Please design the closure of a centrifuge bucket. It keeps 1 bar inside while the chamber is evacuated, is turned by gloved fingers, and the full bucket is lifted by it. Heights are from the bucket's pivot axis.

The bucket's neck has a male M30 x 1 thread from -5.9 to -1.8 mm. Below it a 1.5 mm O-ring sits in a groove 28.4 mm across, from -8 to -5.9. A flat shoulder at -9, from 15.3 to 16.9 mm radius, is the stop. The tube's rim, 25.3 mm across, reaches +0.5 and must not be touched. A ring of 34.5 mm bore surrounds everything up to +5. When the bucket swings level, the top enters a pocket of 12.5 mm radius that ends at +28.5.

At 32,000 rpm the closure is pulled toward the bucket, and every gram loads the rotor. Autoclave 121 °C; 3,000 a year.

Weight decides the material. Aluminium 7075-T6 turns well from bar, can be anodised, and is strong enough: at speed the cap presses on its shoulder with about 10 kN over 82 mm², some 122 MPa.

The skirt is 33.4 mm outside, which leaves 0.55 mm to the ring around it. Its plain bore of 30.8 mm leaves the O-ring 1.2 mm, a 20% squeeze, and a 1 mm lead-in lets it slide over. The thread sits above that bore, 3.2 mm long, so it never crosses the ring. With 1 bar pushing only about 75 N, that is plenty. The skirt stops metal to metal, so the squeeze doesn't depend on the user's hand.

The ceiling is 0.9 mm above the tube's rim. Over it the boss is hollow, with 1.8 mm walls and a 2 mm roof, to save weight. Two milled flats leave a tab 3.7 mm thick and 15.5 mm high. Its round top ends at 28 mm and follows the pocket.

The part in OpenSCAD (millimetres):

```openscad
// Cap.

$fn = 96;

LEAD = 0.5;
LEAD_L = 1;
SPIGOT_TOP = -9;
THREAD_D = 30;
THREAD_LOW = -5;
THREAD_TOP = -1.8;
CAP_R = 16.7;
CAP_BORE_R = 15.4;
CAP_CEILING = 1.4;
CAP_ROOF = 4;
CAP_CHAMFER = 1;
BOSS_R = 10.8;
BOSS_TOP = 12.5;
HOLLOW_R = 9;  // hollow, to save weight
HOLLOW_TOP = 10.5;
TAB_T = 3.7;
TAB_TOP = 28;
TAB_FILLET = 1;

module section() {
    polygon(concat(
        [
            [0, HOLLOW_TOP],
            [HOLLOW_R, HOLLOW_TOP],
            [HOLLOW_R, CAP_CEILING],
            [CAP_BORE_R, CAP_CEILING],
            [CAP_BORE_R, THREAD_TOP],
            [THREAD_D / 2, THREAD_TOP],
            [THREAD_D / 2, THREAD_LOW],
            [CAP_BORE_R, THREAD_LOW - CAP_BORE_R + THREAD_D / 2],
            [CAP_BORE_R, SPIGOT_TOP + LEAD_L],
            [CAP_BORE_R + LEAD, SPIGOT_TOP],
            [CAP_R, SPIGOT_TOP],
            [CAP_R, CAP_ROOF - CAP_CHAMFER],
            [CAP_R - CAP_CHAMFER, CAP_ROOF],
            [BOSS_R, CAP_ROOF]
        ],
        // domed top of the boss
        [for (a = [0 : 360 / $fn : 90])
            [BOSS_R * cos(a), TAB_TOP - BOSS_R + BOSS_R * sin(a)]]
    ));
}

module rounded_rectangle(width, height, r) {
    offset(r = r)
        square([width - 2 * r, height - 2 * r], center = true);
}

difference() {
    rotate_extrude()
        section();

    // two flats leave the grip tab
    for (s = [1, -1])
        translate([s * (TAB_T / 2 + BOSS_R), 0, BOSS_TOP + TAB_TOP / 2])
            rotate([90, 0, 0])
                linear_extrude(height = 2 * CAP_R, center = true)
                    rounded_rectangle(2 * BOSS_R, TAB_TOP, TAB_FILLET);
}
```
